The water tank of a mobile toilet hangs on an upright steel plate, 4 mm thick. The plate needs a tie to the toilet's back wall, at two points 530 mm above the floor. 40 ties a year.

From the wall's outer face, measured to the rear:
- The steel plate's front face is at 25 mm, with an 11 mm hole on the tie's axis.
- The water tank lies flat against the plate's rear face, at 29 mm, and covers that hole.
- The toilet's wall is 6 mm plastic. A flush M5 blind nut sits in it, its thread from 7.5 to 20 mm inside the face.

Someone may push the tank rearwards with 300 N at 762 mm height. With the plate pivoting at its foot, 55 mm up, the two ties share 300 × 707 / 475 = 447 N of pull.

A key reaches the joint only from behind the steel plate, with the tank off. The toilet must come off again for service. Splash water is to be expected.

Each tie sees about 225 N of pull, and it must also set the 25 mm gap. A short steel bar does both. It is turned from 20 mm bright bar, welded to the steel plate and painted with it, so it can't get lost when the toilet comes off.

The screw has to go in from the rear. A 10 mm counterbore runs from that end and leaves a floor of 8 mm at the toilet's side, with a 5.5 mm hole. An M5 cap screw, 8.5 mm across its head, drops through the plate's 11 mm hole and lands on the floor. With the head this deep, an M5 × 25 reaches 17 mm past the wall's face, 9.5 mm of it in the nut's thread. A screw with its head behind the plate would have to be 21 mm longer, and the head would hit the tank.

The 20 mm end face spreads the clamping over the plastic wall, beyond the nut's 10 mm head.

The part in FreeCAD (millimetres):

```python
"""Stay. Two of them brace the back plate against the toilet; each takes its screw from the rear."""

import FreeCAD as App
import Part
from FreeCAD import Vector

CLEAR = {3: 3.4, 4: 4.5, 5: 5.5, 6: 6.6, 8: 9}
BACK_X = 291
CISTERN_X = 320
BACK_T = 4
STAY_D = 20
STAY_FLOOR = 8
STAY_BORE = 10
STAY_L = CISTERN_X - BACK_T - BACK_X

stay = Part.makeCylinder(STAY_D / 2, STAY_L)
stay = stay.makeChamfer(0.5, [e for e in stay.Edges if isinstance(e.Curve, Part.Circle)])
stay = stay.cut(Part.makeCylinder(CLEAR[5] / 2, STAY_L))
stay = stay.cut(Part.makeCylinder(STAY_BORE / 2, STAY_L - STAY_FLOOR, Vector(0, 0, STAY_FLOOR)))

result = stay
Part.show(result)
```
